A depth camera on the front of a delivery robot sits in a white pod, and a dark front piece should hide everything but its two lenses; 600 a year. The pod's face leans 12 degrees from the camera's, and has a recess 90.6 x 45 with 7.3 corners, 1.5 deep, over an opening of 84 x 38. Taking the recess's floor as z 0, outward positive, and its middle as origin, the lens barrels are 4 mm across, at x ±5, and end at y 1.9, z -7.3. The camera looks 12 degrees down from the pod face's normal and sees 29 degrees above and below its own axis. Nothing may reflect into the lenses or cut their view. Dry, indoors.

A flat dark pane in front of the lenses would reflect into them, so I let the lenses look through holes and bring the dark surface back to them. That makes a pane with a funnel behind it, which is a moulding; dark acrylic gives it gloss.

The pane is 90 x 44 x 1.5 and fills the recess flush. The funnel is 70 x 33 at its mouth and narrows to 40 x 22 at a depth of 9, where the lens tips stand just proud of its floor. From there its edges lie more than 50 degrees off the camera's axis, above and below, well outside the view.

Two holes of 5.2 sit at y 2.1, where the leaning barrels cross the floor, with 0.6 at the sides but, because of the lean, only 0.4 above the barrels at the floor's back. The pane can sink 0.5 in its recess, which would bring the holes' edges onto the barrels, so it must be centred there as it is fixed. The funnel's walls come out at about 1.5 to 1.6, the same as the pane, so the piece cools evenly, and their slope releases it from the mould.

The part in build123d (millimetres):

```python
"""Pod window."""

import math
from build123d import *

def pair(x, y):
    return [(x, y), (-x, y)]


def tan(degrees):
    return math.tan(math.radians(degrees))


POD_TILT = 12
WINDOW, WINDOW_R, PANE_T = (90, 44), 7, 1.5
HOOD, HOOD_FLOOR, HOOD_D, LENS_X, LENS_D = (70, 33), (40, 22), 9, 5, 4


def hood(z, grow):
    """The funnel in front of the lenses, from its mouth at z."""
    with BuildPart() as funnel:
        for (w, h), depth in ((HOOD, 0), (HOOD_FLOOR, HOOD_D)):
            with BuildSketch(Plane.XY.offset(z - depth)):
                RectangleRounded(w + grow, h + 2 * grow, 4 + grow)
        loft(ruled=True)
    return funnel.part


def pod_window_body():
    with BuildPart() as body:
        with BuildSketch():
            RectangleRounded(*WINDOW, WINDOW_R)
        extrude(amount=PANE_T)
        add(hood(0, 1))
    return body.part


with BuildPart() as window:
    add(pod_window_body())
    add(hood(PANE_T, 0), mode=Mode.SUBTRACT)
    with Locations(*pair(LENS_X, (HOOD_D + PANE_T / 2) * tan(POD_TILT))):
        Hole(LENS_D / 2 + 0.6)

result = window.part
```
